A bought battery holder, 58 x 33 mm, sits over a small plywood deck. Two ears of the frame hook over the deck's front and stand 2.8 mm above its top face when the deck is 3 mm thick, which is 5.8 mm above its underside, with their inner faces 18.8 mm apart. The holder must clear them, so I need a packing piece between deck and holder. It travels forward between the ears with the deck.

Datum is midway between the holder's two screws, which are M2.5 and 37 mm apart along the deck. The deck runs from 25.5 mm in front of the datum to 24.5 mm behind it. The front screw's nut, 5 mm across flats, lies in an opening right through the deck, so your piece is what it pulls against. Prising out a cell puts 19 N on that screw. The factory can join your piece to the deck beforehand. 20,000 a year.

The piece has to lift the holder by more than 2.8 mm and pass the front screw's pull into the deck. Plywood of 3 mm, cut by laser, gives 0.2 mm over ears of 5.8 mm at its nominal thickness and takes wood glue well. But the sheet comes at 2.8 to 3.1 mm. With deck and riser both at 2.8 mm the holder is only 5.6 mm above the deck's underside, 0.2 mm too low, and it lands on such ears. So I ask the frame's designer to cut the ears 0.4 mm lower, 5.4 mm above the deck's underside. That leaves 0.2 mm with the thinnest sheet and 0.6 mm at the nominal thickness, and the riser can stay in the same 3 mm sheet.

At 18 mm wide it slides between the ears with 0.4 mm on each side. At 49 mm long it reaches the deck's rear edge and stops 1 mm short of the front. The large face is there for the glue: the nut pushes up on this piece, and only the glue line carries the 19 N to the deck. Two 2.7 mm holes, 37 mm apart, pass the screws and are too small for the nut. The corners have a 2 mm radius.

The model, in CadQuery:

```python
"""Riser. Glued face to face on the deck with wood glue, so that the holder's front nut holds it down to the deck."""

import cadquery as cq

PLY = 3  # basswood, sanded to 2.8 to 3.1
BOLT_HOLE = 2.7
HOLDER_PITCH = 37
RISER_L, RISER_W, RISER_R = 49, 18, 2  # the holder stands on a riser

riser = (
    cq.Workplane("XY")
    .box(RISER_L, RISER_W, PLY)
    .edges("|Z")
    .fillet(RISER_R)
    .faces(">Z")
    .workplane(origin=(0, 0, 0))
    .pushPoints([(-HOLDER_PITCH / 2, 0), (HOLDER_PITCH / 2, 0)])
    .hole(BOLT_HOLE)
)

result = riser
```
